A battery-driven site carrier needs a plate with its type, serial number, masses and voltage, readable for the machine's life. 150 a year, each with its own number.

- It sits on a painted steel cheek, 3 mm thick, with four 2.5 mm holes at the corners of a 52 x 112 mm rectangle, the long side upright.
- The holes are for grooved drive rivets; these have heads 1.3 high and 4.6 across, and 3.8 mm of shank. They must not come through the cheek.
- A rubber track runs past and can come within 3.1 mm of the cheek.
- Rain, mud, sun and pressure washing.

With 3.1 mm to the track and a rivet head of 1.3, the plate can be at most 1.8 thick. I take 1 mm, which leaves 0.8 to the track at its nearest. It also leaves 2.8 of the rivet's shank in the 3 mm cheek, so the rivets hold without coming through.

Aluminium 5052-H32 stands rain and washing without paint. The plate is cut by laser, which needs no tool for 150 a year.

A blank plate would tell nobody anything, so type, serial number, masses and voltage are engraved in it, 0.2 mm deep, which leaves 0.8 mm of metal beneath; print would not outlast the mud and the pressure washer. Capitals are 5.7 mm high and small letters at least 4. The six lines stand in the upper part, because the track's end hides the lower front corner from the side.

A marking laser engraves each plate with its own number, which is set in `SERIAL`. The 500 kg in `MASS` is only the carrier's specified mass: the first carrier is weighed before its plate is engraved, and the scales' figure goes in.

It measures 60 x 120, so the holes lie 4 mm in from each edge. They are 2.8 across: the 2.5 mm rivets pass with a little room for the cheek's tolerance, and their 4.6 mm heads still cover them. Corners of 2 mm radius don't catch a hand or a cloth.

CAD program (build123d, mm):

```python
"""Rating plate."""

from build123d import *

SIDES = (-1, 1)  # left, right
RATING_W = 60
RATING_H = 120
RATING_T = 1
SERIAL = "0001"  # each plate has its own
MASS = 500  # kg, as specified; the weighed figure replaces it before engraving
MARKS = ("Tracked load", "carrier 1200", f"No. {SERIAL}", f"Mass {MASS} kg", "Load 1200 kg", "24 V DC")
MARK_SIZE = 8  # font size: capitals are 5.7 high, small letters at least 4
MARK_DEPTH = 0.2
MARK_TOP = 45  # middle of the first line, below the upper rivets' heads
MARK_PITCH = 10
CUT = Mode.SUBTRACT


def holes(d, at):
    """Round holes in the sketch that is open."""
    with Locations(*at):
        Circle(d / 2, mode=CUT)


def corners_of(size, at=(0, 0)):
    return [(at[0] + i * size[0] / 2, at[1] + j * size[1] / 2) for i in SIDES for j in SIDES]


RATING_RIVETS = corners_of((RATING_W - 8, RATING_H - 8))

with BuildPart() as plate:
    with BuildSketch():
        RectangleRounded(RATING_W, RATING_H, 2)
        holes(2.8, RATING_RIVETS)
    extrude(amount=RATING_T)
    with BuildSketch(Plane.XY.offset(RATING_T)):  # engraving in the outer face
        for k, line in enumerate(MARKS):
            with Locations((0, MARK_TOP - k * MARK_PITCH)):
                Text(line, MARK_SIZE)
    extrude(amount=-MARK_DEPTH, mode=CUT)

result = plate.part
```
